- Holds the three power terminals inside a servo motor's cast aluminium terminal box.
- Electrical: 400 V three-phase, 43 A at standstill, 130 A for short peaks.
- Each terminal is an M8 brass bolt with a hexagon head, 13 mm over flats and 5.3 mm high. It takes ring lugs 16 mm wide, clamped between nuts. The bolt must not turn while a fitter tightens those nuts from above.
- Seat: two earthed bosses, 14 mm across, 46 mm to each side of the block's centre, tapped M6 for 11 mm. The box floor lies 14 mm below their tops.
- Room: 130 mm along the line of the bosses, 45 mm across.
- The box gets warm from the motor, which may pass 100 °C.
- One per motor, 300 a year.

The block has to insulate 400 V, stay stiff when hot and resist a spanner. Phenolic laminate does all three. At 300 a year it is milled from sheet, which needs no mould.

It measures 110 × 34 × 18 mm. The three bolts stand 26 mm apart, so 16 mm lugs leave 10 mm of air between phases. From an outer lug to the 10 mm head of an earthed fixing screw there are 20 − 8 − 5 = 7 mm.

The bolts enter from below. Slots 13.2 mm wide hold their heads by the flats, so one spanner is enough. The slots are 7 mm deep and keep the live heads 1.7 mm inside the underside. Above them 11 mm of laminate takes the clamping force.

The part in build123d (millimetres):

```python
"""Terminal block."""

from build123d import *

CLEAR = {2.5: 2.7, 3: 3.4, 4: 4.5, 5: 5.5, 6: 6.6, 8: 9, 10: 11}
BLOCK_X, BLOCK, BLOCK_SCREW, STUD_PITCH, STUD_POCKET = 124, (34, 110, 18), 46, 26, 7
BLOCK_SCREWS = [(BLOCK_X, y) for y in (-BLOCK_SCREW, BLOCK_SCREW)]
STUDS = [(0, k * STUD_PITCH) for k in (-1, 0, 1)]
STUD_SLOT, STUD_HOLE, BLOCK_R = (24, 13.2), 8.5, 4  # the slot holds an M8 hexagon head by its flats

with BuildPart() as part:
    with BuildSketch():
        RectangleRounded(*BLOCK[:2], BLOCK_R)
        with Locations(*STUDS):
            Circle(STUD_HOLE / 2, mode=Mode.SUBTRACT)
        with Locations(*[(0, y) for _, y in BLOCK_SCREWS]):
            Circle(CLEAR[6] / 2, mode=Mode.SUBTRACT)
    extrude(amount=BLOCK[2])
    with BuildSketch():
        with Locations(*STUDS):
            SlotOverall(*STUD_SLOT)
    extrude(amount=STUD_POCKET, mode=Mode.SUBTRACT)

result = part.part
```
